- Ties a steering servo, lying on its side, to the floor of a model car.
- Datum: rear face of the servo's ears, middle of the case, chassis floor; millimetres.
- Servo body: 41 long, 21 high, resting on the floor, 27 deep behind the datum.
- Four 3 mm screws come through the ears on 49 × 10, centred 10.5 above the floor.
- Two 3 mm screws come up through the floor, 47.75 apart, 10.8 behind the datum.
- Load: 78 N along the servo's length, 21.8 above the floor and 20 in front of the datum, either way.
- Room: 65 long, 35 high; the steering arm sweeps 11.2 in front of the datum.
- It must go on after the servo is closed.
- Outdoors, knocks and grit.
- 30,000 pieces a year.

The ear screws and floor screws run at right angles, so one piece has to take both. An arch over the body does that and drops on from above, with 0.15 mm of play at each leg.

The load pulls a floor screw with 78 × 21.8 / 47.75 = 36 N. Pilot holes of 2.5 mm, 7 mm deep in the feet and 7.5 mm behind the ears, give the screws ample thread.

PA6-GF30 is stiff and stands knocks, and nothing here needs a close seat. The part is 14 mm deep and its beam 5.1 mm thick. Solid sections like that would sink and cool slowly, so pockets under the beam and behind the legs leave walls of about 1.3 to 2 mm. The feet, the corners of the arch and the lug stay solid, 3 to 5 mm thick: they set the cooling time and may sink a little, but nothing seats closely there.

The mould opens across the case, and slides form the leg pockets and the ear-screw holes. A ribbed lug projects about 7 mm forward from the beam. The gate sits in a shallow dish on top, so its pip doesn't stand proud.

The model, in build123d:

```python
"""Bridge.

x runs along the case from its middle, y up and z forward. The floor is at y = -10.5, the rear face of the ears at z = 27.
"""

import math
from build123d import *

CASE_L = 41
CASE_W = 21
DRAFT = 0.5
ROOT_R = 0.4
EAR_Z = 27
EAR_PITCH_X = 49
EAR_PITCH_Y = 10
BRIDGE_L, BRIDGE_DEPTH, BRIDGE_TOP, BRIDGE_UNDER = 54.5, 14, 18.3, 13.2
BRIDGE_TOP_L, SHOULDER_Y, SHOULDER_R, KNEE_R, BRIDGE_EDGE_R, BRIDGE_BACK_R = 43, 10, 3.5, 2, 1.2, 0.5
LUG_ROOT, LUG_REACH, LUG_TOP, LUG_NOSE_R, LUG_EDGE_R, LUG_BLEND_R = 30, 7.6, 16.5, 4, 1, 10
LUG_RIB_W, LUG_RIB_FLARE, LUG_RIB_ROOT, LUG_RIB_NOSE, LUG_RIB_REACH = 3.6, 1.4, 18, 17.3, 6.2
GATE_MARK_Z, GATE_MARK_D, GATE_PIP_D, GATE_MARK_DEPTH = 18.7, 2.2, 1.2, 0.3
PILOT_D, PILOT_DEPTH, FOOT_HOLE_Z, FOOT_HOLE_DEPTH = 2.5, 7.5, 16.2, 7  # for the car's 3 mm screws
LEG_PLAY = 0.15  # between each leg and the case
BRIDGE_WALL, BEAM_POCKETS, LEG_POCKET_W = 2, 4, 3.2  # coring
UP = (Align.CENTER, Align.CENTER, Align.MIN)
DOWN = (Align.CENTER, Align.CENTER, Align.MAX)


def level(z, x=0, y=0):
    """A plane square to z, with its origin at x, y, z."""
    return Plane(origin=(x, y, z))


def lean(height, angle=DRAFT):
    """How far a drafted wall leans over its height."""
    return height * math.tan(math.radians(angle))


def oblong(length, width, z, x=0, y=0, radius=0):
    with BuildSketch(level(z, x, y)) as outline:
        RectangleRounded(length, width, radius) if radius else Rectangle(length, width)
    return outline.sketch


def drafted(outline, height, angle=DRAFT, along=(0, 0, 1), end_radius=0):
    """An extrusion whose walls lean in as it leaves its outline; a negative height runs against the direction."""
    way = Vector(along) * math.copysign(1, height)
    with BuildPart() as prism:
        extrude(outline, abs(height), dir=way)
        walls = [face for face in prism.faces() if abs(face.normal_at().dot(way)) < 0.5]
        draft(walls, Plane(outline.face().center(), z_dir=way), angle)
        if end_radius:
            fillet(prism.faces().sort_by(Axis((0, 0, 0), way))[-1].edges(), end_radius)
    return prism.part


def bridge_outline():
    """The arch, on its back face. The feet stand level with the side of the case."""
    foot, half = -CASE_W / 2, BRIDGE_L / 2
    inner = CASE_L / 2 + LEG_PLAY
    right = [(inner, BRIDGE_UNDER), (inner + lean(BRIDGE_UNDER - foot), foot), (half, foot),
             (half - lean(SHOULDER_Y - foot), SHOULDER_Y), (BRIDGE_TOP_L / 2, BRIDGE_TOP)]
    with BuildSketch(level(EAR_Z - BRIDGE_DEPTH)) as outline:
        Polygon(*right, *[(-x, y) for x, y in right[::-1]], align=None)
        for y, radius in ((BRIDGE_TOP, SHOULDER_R), (SHOULDER_Y, KNEE_R), (BRIDGE_UNDER, 1)):
            fillet(outline.vertices().filter_by_position(Axis.Y, y - 0.01, y + 0.01), radius)
    return outline.sketch


def bridge_lug():
    """The triangular lug, blended into the beam, with its centre rib."""
    root = EAR_Z - 1
    end, heel = CASE_L / 2 - 1, EAR_Z - 0.05
    with BuildPart() as lug:
        with BuildSketch(Plane.XZ.offset(-BRIDGE_UNDER)) as plan:
            right = [(end, root - 1), (end, heel), (LUG_ROOT / 2, heel)]
            Polygon(*right, (0, EAR_Z + LUG_REACH), *[(-x, z) for x, z in right[::-1]], align=None)
            fillet(plan.vertices().sort_by(Axis.Y)[-1], LUG_NOSE_R)
            fillet(plan.vertices().filter_by(lambda v: abs(abs(v.X) - LUG_ROOT / 2) < 0.01), LUG_BLEND_R)
        extrude(amount=BRIDGE_UNDER - LUG_TOP)
        rim = lug.faces().sort_by(Axis.Y)[-1].edges()
        fillet(rim.filter_by_position(Axis.Z, root + 0.1, EAR_Z + LUG_REACH), LUG_EDGE_R)
    with BuildPart() as rib:
        nose, low, half = EAR_Z + LUG_RIB_REACH, BRIDGE_UNDER + 1, LUG_RIB_W / 2
        with BuildSketch(Plane.XZ.offset(-low)) as plan:
            with BuildLine():
                Polyline((0, root), (half + LUG_RIB_FLARE, root), (half + LUG_RIB_FLARE, root + 0.4))
                flare = TangentArc((half, root + 3), (half + LUG_RIB_FLARE, root + 0.4), tangent=(0, -1))
                Polyline(flare @ 0, (half, nose), (0, nose))
                mirror(about=Plane.YZ)
            make_face()
            fillet(plan.vertices().group_by(Axis.Y)[-1].filter_by(lambda v: abs(v.X) > 1), 1)
        extrude(amount=BRIDGE_TOP - low, dir=(0, 1, 0))
        slope = Vector(0, LUG_RIB_REACH, LUG_RIB_ROOT - LUG_RIB_NOSE)
        split(bisect_by=Plane((0, LUG_RIB_ROOT, EAR_Z), z_dir=slope), keep=Keep.BOTTOM)
        crest = rib.faces().sort_by(Axis.Y)[-1].edges()
        fillet(crest.filter_by_position(Axis.Z, root + 0.5, nose + 1), 0.5)
    return [lug.part, rib.part]


back, foot = EAR_Z - BRIDGE_DEPTH, -CASE_W / 2
leg_x = (BRIDGE_L + CASE_L) / 4
with BuildPart() as bridge:
    extrude(bridge_outline(), BRIDGE_DEPTH, dir=(0, 0, 1))
    for face, radius in ((-1, BRIDGE_EDGE_R), (0, BRIDGE_BACK_R)):
        rim = bridge.faces().sort_by(Axis.Z)[face].edges()
        fillet([e for e in rim if e.center().Y > foot + 0.1 and (e.center().Y > BRIDGE_UNDER + 1 or abs(e.center().X) > leg_x)], radius)
    add(bridge_lug())
    # The gate leaves a pip in a shallow dish
    with Locations(Plane.XZ.offset(-BRIDGE_TOP)), Locations((0, GATE_MARK_Z)):
        Cone(GATE_MARK_D / 2, GATE_MARK_D / 2 - GATE_MARK_DEPTH, GATE_MARK_DEPTH, align=UP, mode=Mode.SUBTRACT)
        Cylinder(GATE_PIP_D / 2, GATE_MARK_DEPTH, align=UP)
    # Pockets under the beam and behind the legs
    pitch = (CASE_L - BRIDGE_WALL) / BEAM_POCKETS
    plan = Plane.XZ.offset(-BRIDGE_UNDER) * oblong(pitch - BRIDGE_WALL, BRIDGE_DEPTH - 2 * BRIDGE_WALL, 0, y=EAR_Z - BRIDGE_DEPTH / 2, radius=1)
    pocket = drafted(plan, BRIDGE_TOP - BRIDGE_UNDER - BRIDGE_WALL, 1, along=(0, 1, 0), end_radius=ROOT_R)
    with GridLocations(pitch, 1, BEAM_POCKETS, 1):
        add(pocket, mode=Mode.SUBTRACT)
    for side in (1, -1):
        for y, height in ((0, 4), (EAR_PITCH_Y - 0.5, 3.4)):
            pocket = oblong(LEG_POCKET_W, height, back, side * (leg_x - 0.2), y, 1)
            add(drafted(pocket, BRIDGE_DEPTH - BRIDGE_WALL, 1, end_radius=ROOT_R), mode=Mode.SUBTRACT)
        pocket = oblong(LEG_POCKET_W, PILOT_D, back, side * (leg_x - 0.2), EAR_PITCH_Y / 2 - 0.2, 1)
        add(drafted(pocket, BRIDGE_DEPTH - PILOT_DEPTH - 1.5, 1, end_radius=ROOT_R), mode=Mode.SUBTRACT)
    # Pilot holes behind the ears and in the feet
    with Locations((0, 0, EAR_Z)), GridLocations(EAR_PITCH_X, EAR_PITCH_Y, 2, 2):
        Cylinder(PILOT_D / 2, PILOT_DEPTH, align=DOWN, mode=Mode.SUBTRACT)
    with Locations(Plane.XZ.offset(-foot)), Locations((leg_x, FOOT_HOLE_Z), (-leg_x, FOOT_HOLE_Z)):
        Cylinder(PILOT_D / 2, FOOT_HOLE_DEPTH, align=DOWN, mode=Mode.SUBTRACT)

result = bridge.part
```
